- A thin lid is held open by a single stay at its middle. This part takes the stay's push and spreads it along the lid.
- It lies inside the lid, parallel to the hinge and centred 260 mm from its axis. The lid is 1.2 mm sheet, 1,130 mm long, with 1,110 mm free between its side lips.
- The stay's bracket stands on it at mid-length, on a base of 25 x 36 mm (36 mm across the stiffener). Its pin is 10 mm above that base and must lie 25 mm from the lid.
- With 50 N pulling at the lid's edge, the stay pushes with (73 x 71 + 50 x 540) / 48 = 670 N, within 6° of the lid's plane, toward the free edge.
- Alkaline spray and vapour.
- 3,000 a year.

The push runs almost along the lid but 25 mm away from it, so it mainly twists the stiffener. If all of that went out along its two halves, each would carry 670 x 25 / 2 = 8,400 N mm.

A hat section welded to the lid forms a closed tube, which is stiff in torsion: 8,400 / (2 x 730 mm² x 1.2 mm) = 5 MPa. The same sheet as an open strip would see about 170 MPa.

The hat is 15 mm deep, which puts the bracket's pin at its 25 mm. The crown is 50 mm wide and takes the 36 mm base clear of the bends. Brims of 15 mm on each side leave almost 14 mm flat for spot welds. At 810 mm long, it ends 160 mm from each side of the lid.

It is 1.2 mm DC01, laser-cut and bent, each brim before its side, and powder coated once welded to the lid.

The model, in build123d:

```python
"""Stiffener."""

from build123d import *

SHEET = 1.2
HAT_L = 810
HAT_W = 50
HAT_H = 15
HAT_BRIM = 15


def folded(t, length, *points):
    """A strip along x, bent about a middle line through points (y, z)."""
    with BuildPart() as strip:
        with BuildSketch(Plane.YZ):
            with BuildLine():
                FilletPolyline(*points, radius=1.5 * t)
            trace(line_width=t)
        extrude(amount=length / 2, both=True)
    return strip.part


t = SHEET
length = HAT_L
width = HAT_W
height = HAT_H

brim, y, low, high = width / 2 + HAT_BRIM, (width - t) / 2, t / 2, height - t / 2

result = folded(t, length, (-brim, low), (-y, low), (-y, high), (y, high), (y, low), (brim, low))
```
